Please design the undriven end shaft of a dredging auger. All positions are from the auger's middle. The auger's tube, 57 outside and 49 inside, ends square at 294, and the shaft is welded to it. A cassette seal 42 × 72 × 10 sits from 309 to 319 and brings its own running sleeve. A barrel roller bearing 35 × 72 × 17 follows from 325 to 342; its inner ring sits tight on the shaft, and its outer ring slides in the housing, 3 mm each way. An end cap closes the housing at 345. A stone jammed beside this end loads it with 4.2 kN while the auger turns, so the weld is bent to and fro. 40 a year, in sandy water.

The weld is bent on every turn, so a fillet round a plug won't do; I want it through the whole 4 mm wall. The tube's end is square, so the stub brings the groove: a step 50 in diameter and 2 wide sets the root gap, and a 45° bevel rises from it to the full 57. A 48.7 spigot, 45 long, keeps the two in line. The bearing takes the load about 39 mm from the root: 162 N m on the tube's 8,250 mm³ is 20 MPa.

Outside the weld the steps only get smaller: 57 to 304, 42 for the seal, then 35.015 from 325 to 342 for a tight inner ring. That leaves 3 mm to the end cap for the float. It is turned from S355 bar, which welds well.

The part in CadQuery (millimetres):

```python
"""Idle stub."""

import cadquery as cq

SEAT_PRESS = 0.015
TUBE_D = 57
TUBE_WALL = 4
TUBE_HALF = 294
SEAL_LAND = 42
JOURNAL = 35
STUB_PLUG = 45
AUGER_FLOAT = 3
STUB_COLLAR, ROOT_GAP, ROOT_D = TUBE_HALF + 10, 2, 50  # the collar's bevel and the tube's end make a groove for a butt weld through the whole wall
BEARING_Y = 322
BEARING_W = 17

STUB_SEAT = JOURNAL + SEAT_PRESS

# measured from the auger's middle
shoulder = BEARING_Y + AUGER_FLOAT
end = shoulder + BEARING_W
plug, start = TUBE_D - 2 * TUBE_WALL - 0.3, TUBE_HALF - STUB_PLUG
groove = [
    (ROOT_D / 2, TUBE_HALF),
    (ROOT_D / 2, TUBE_HALF + ROOT_GAP),
    (TUBE_D / 2, TUBE_HALF + ROOT_GAP + (TUBE_D - ROOT_D) / 2),
]  # the weld melts the step that sets its root gap

result = (
    cq.Workplane("XZ")
    .polyline([
        (0, start),
        (plug / 2 - 2, start),
        (plug / 2, start + 2),
        (plug / 2, TUBE_HALF),
        *groove,
        (TUBE_D / 2, STUB_COLLAR - 1),
        (TUBE_D / 2 - 1, STUB_COLLAR),
        (SEAL_LAND / 2, STUB_COLLAR),
        (SEAL_LAND / 2, shoulder - 1),
        (SEAL_LAND / 2 - 1, shoulder),
        (STUB_SEAT / 2, shoulder),
        (STUB_SEAT / 2, end - 1),
        (STUB_SEAT / 2 - 1, end),
        (0, end),
    ])
    .close()
    .revolve(360, (0, 0, 0), (0, 1, 0))
)
```
